A robot's two fingers pick up a frying basket by a block on its handle, and this is that block. Take the point midway between the fingers as datum, with x from finger to finger. Closed, the gripping faces stand at x = ±31 mm; open, at ±47 mm. Each finger is 30 mm wide and 17 mm thick, comes from above, ends 21 mm below the datum and can be pocketed to suit. The handle is four upright 5 mm wires with centres at x = ±3 and ±9 mm, 7 mm behind the datum. They are free and straight from 35 mm below the datum, over the basket's rim, to 29 mm above it, where they start to bend. A clamp plate with four M4 screws at 42 x 28 mm presses on them from behind. The basket with food weighs 5 kg, centred up to 170 mm in front, and the fingers press with 140 N. Hot oil, food and dishwashing reach it. 500 a year.

Greasy flat faces can't be trusted to hold 5 kg by friction, so the block has an ear on each side that enters a pocket in the finger. An ear is 16 x 29 mm at its root and 9 mm long. Its long shape stops the basket from swinging, and its 10° taper draws a crooked basket straight and lets go again.

The taper is set by what the fingers can hold. 5 kg at 170 mm is 8.3 N m, or 4.2 N m an ear. The straight part of an ear's long flanks is 17 mm, so each of its ends bears 245 N. Without friction, a 15° taper would turn that and half the weight into (2 x 245 + 25) x tan 15° = 138 N against each finger's 140 N, and lifting or braking the basket adds to it. At 10° the push is 91 N, which leaves 49 N for that, enough to lift the basket at half a g. 10° still lets go, as greasy faces stick only below about 6°. The pockets in the fingers need the same 10°. With the fingers open, 8 mm is left beyond each ear.

The body is 60 mm wide, so the fingers stay 1 mm clear of its sides and bear on the tapers alone.

The slot for the wires is 3.7 mm deep. They stand 1.3 mm proud, so the clamp plate presses on wire and not on the block. Stainless 304 bears oil and washing. It is milled from flat bar, slot and threads first, then one ear at a time.

The part in CadQuery (millimetres):

```python
"""Grip block."""

import cadquery as cq

PITCH = {2.5: 0.45, 3: 0.5, 4: 0.7, 5: 0.8, 6: 1, 8: 1.25}
TAP_DRILL = {2.5: 2.05, 3: 2.5, 4: 3.3, 5: 4.2, 6: 5, 8: 6.8}
BLOCK_W, BLOCK_H, BLOCK_FRONT, BLOCK_BACK, BLOCK_TOP, BLOCK_BEVEL = 60, 55, 14, 8.2, 169, 2.5
EAR, EAR_R, EAR_TAPER, EAR_AT = (16, 29, 9), 6, 10, 193  # wide and high at the root, long; the taper is too steep to stick, and slight enough for the fingers to hold
CLAMP_SCREWS = (42, 28)
HANDLE_WIRE = 5
HANDLE_WIRES = (18, 6)
HANDLE_Y = 7


def section(points, plane="XZ"):
    """Half section for a revolve, from (diameter, height) corners."""
    return cq.Workplane(plane).polyline([(d / 2, z) for d, z in points]).close()


def drill_depth(d, depth):
    return depth + 2 * PITCH[d]


def tapped(d, depth):
    """A blind tapped hole under z = 0, with its tap drill."""
    core, end = TAP_DRILL[d], drill_depth(d, depth)
    return section(
        [(0, 0.2), (d, 0.2), (d, -depth), (core, -depth), (core, -end), (0, -end - 0.3 * core)]
    ).revolve(360, (0, 0), (0, 1))


BLOCK_MID = EAR_AT - BLOCK_TOP - BLOCK_H / 2  # the block's origin lies between its ears
SLOT_W, SLOT_FLOOR = HANDLE_WIRES[0] + HANDLE_WIRE + 0.8, HANDLE_Y - HANDLE_WIRE / 2

block = (
    cq.Workplane(origin=(0, -BLOCK_FRONT, BLOCK_MID))
    .box(BLOCK_W, BLOCK_FRONT + BLOCK_BACK, BLOCK_H, centered=(True, False, True))
    .edges("|Z and <Y")
    .chamfer(BLOCK_BEVEL)
)

# the taper draws a tilted basket home
ear = (
    cq.Workplane("YZ", origin=(BLOCK_W / 2, 0, 0))
    .placeSketch(cq.Sketch().rect(EAR[0], EAR[1]).vertices().fillet(EAR_R))
    .extrude(EAR[2], taper=EAR_TAPER)
)

slot = cq.Workplane(origin=(0, SLOT_FLOOR, BLOCK_MID)).box(
    SLOT_W, HANDLE_WIRE, BLOCK_H, centered=(True, False, True)
)

clamp_hole = tapped(4, 10).val()
clamp_holes = (
    cq.Workplane(cq.Plane(origin=(0, BLOCK_BACK, BLOCK_MID), xDir=(1, 0, 0), normal=(0, 1, 0)))
    .rarray(CLAMP_SCREWS[0], CLAMP_SCREWS[1], 2, 2)
    .eachpoint(lambda loc: clamp_hole.moved(loc), useLocalCoordinates=True)
)

result = block.union(ear).union(ear.mirror("YZ")).cut(slot).cut(clamp_holes)
```
